Between the squares of a chessboard and its dark walnut frame there is a narrow gap on each side. This part fills it and marks the edge of play.

- Datum: the centre of the board.
- Inside: the field, nominally 384 mm square, but anywhere from 383.2 to 385.3 mm once glued. Half of its outer squares are walnut too.
- Outside: the frame's opening, 389 mm square. The joint may show 0.2 mm at most and must not hold the frame open.
- Below: a flat plywood panel, which is routed to size after the field is on it.
- Top flush with the 3 mm tiles.
- Four a board, 240 a year.

Walnut squares beside a walnut frame would run together, so the strip is maple, a pale wood that gives a clear line.

Finished, it is 2.4 mm wide and 3 mm high. Four of them measure 388.8 mm over all, which leaves a glue line of 0.1 mm to the frame on each side. The ends are mitred at 45 degrees, so the grain turns the corner with the line; the inner edge is 384 mm long.

The strip also absorbs the field's error. It is sawn 4 mm wide, mitred to the field as it came out and glued down, and then routed together with the panel. The outside is thus always 388.8 mm, while the width varies from 2.8 to 1.75 mm.

CAD program (CadQuery, mm):

```python
"""Border strip."""

import cadquery as cq

RANKS = 8
SQUARE = 48                 # suits a king with a base of 36 to 38
FIELD = RANKS * SQUARE
TILE_T = 3                  # thin, so that the plywood panel below holds the walnut still
BORDER = 2.5                # the pale line, from the field to the frame
OPENING = FIELD + 2 * BORDER
FIT = 0.2                   # between glued faces, both sides together
PANEL = OPENING - FIT       # over the border strips, and over the top of the plywood panel routed with them
STRIP_W = (PANEL - FIELD) / 2       # what the router leaves of a strip, so it takes up the field's tolerance


def mitred(inside, width):
    """Outline of one side of a square frame, from the middle of its inner edge."""
    half = inside / 2
    return [(-half, 0), (-half - width, -width), (half + width, -width), (half, 0)]


result = cq.Workplane("XY").polyline(mitred(FIELD, STRIP_W)).close().extrude(TILE_T)
```
